At the tail of a robot, a laser scanner of 60 x 60 mm and 0.23 kg stands on a 3 mm deck. Its underside has two M4 threads, 10 mm deep and 40 mm apart, which can't be reached once it is in place. The deck can be fixed only into a slotted rail beneath it, 19 mm behind the scanner's centre line, with M4 slot nuts 62 mm to each side of the middle; their threads end 5.2 mm below the deck. Plugs reach 42 mm from the scanner's centre on one side. The deck runs on 41 mm behind the scanner's centre. Twenty a year, wiped daily with disinfectant.

The scanner has to be screwed from below and the deck from above, so I put a plate between them and countersink it from both sides. The scanner goes on first, and the plate then screws through the deck into the rail.

It is 6061-T6, 170 x 60 x 12. At that thickness one screw, M4 x 20, serves both ways: it goes 8 mm into the scanner's 10 mm threads, and 5 mm below the deck into the slot nuts. All heads lie flush, so the scanner sits flat and the plate lies flat on the deck.

The deck's screws are 62 mm out, clear of the plugs, and can be undone with the scanner in place. The plate's rear edge is 30 mm behind the scanner's centre and stays on the deck. Its outline is laser-cut; the 4.5 mm holes, too narrow for the laser in 12 mm plate, are drilled and countersunk, and it is then powder coated.

The part in CadQuery (millimetres):

```python
"""Scanner bracket."""

import cadquery as cq

SIDES = (1, -1)  # left, right
CLEAR = {2.5: 2.9, 3: 3.4, 4: 4.5, 5: 5.5, 6: 6.6}
SUNK_D = {3: 6.72, 4: 8.96, 5: 11.2}  # ISO 10642 heads
FRONT_Y = -110
REAR_Y = 326
MID_Y = (FRONT_Y + REAR_Y) / 2
DECK_END_SCREW_X = 62
POST_SPAN = 392
POST_Y = (MID_Y - POST_SPAN / 2, MID_Y + POST_SPAN / 2)
PLINTH_SCREWS = [(s * DECK_END_SCREW_X, POST_Y[1]) for s in SIDES]
SCANNER_Y = 285
PLINTH = (170, 60, 12)
SCANNER_SCREW_X = 20

plinth = (
    cq.Workplane("XY")
    .box(*PLINTH, centered=(True, True, False))
    .edges("|Z")
    .fillet(3)
    .faces(">Z")
    .workplane(origin=(0, 0, PLINTH[2]))
    .pushPoints([(x, y - SCANNER_Y) for x, y in PLINTH_SCREWS])
    .cskHole(CLEAR[4], SUNK_D[4], 90)
    .faces("<Z")
    .workplane(origin=(0, 0, 0))
    .pushPoints([(s * SCANNER_SCREW_X, 0) for s in SIDES])
    .cskHole(CLEAR[4], SUNK_D[4], 90)
)

result = plinth
```
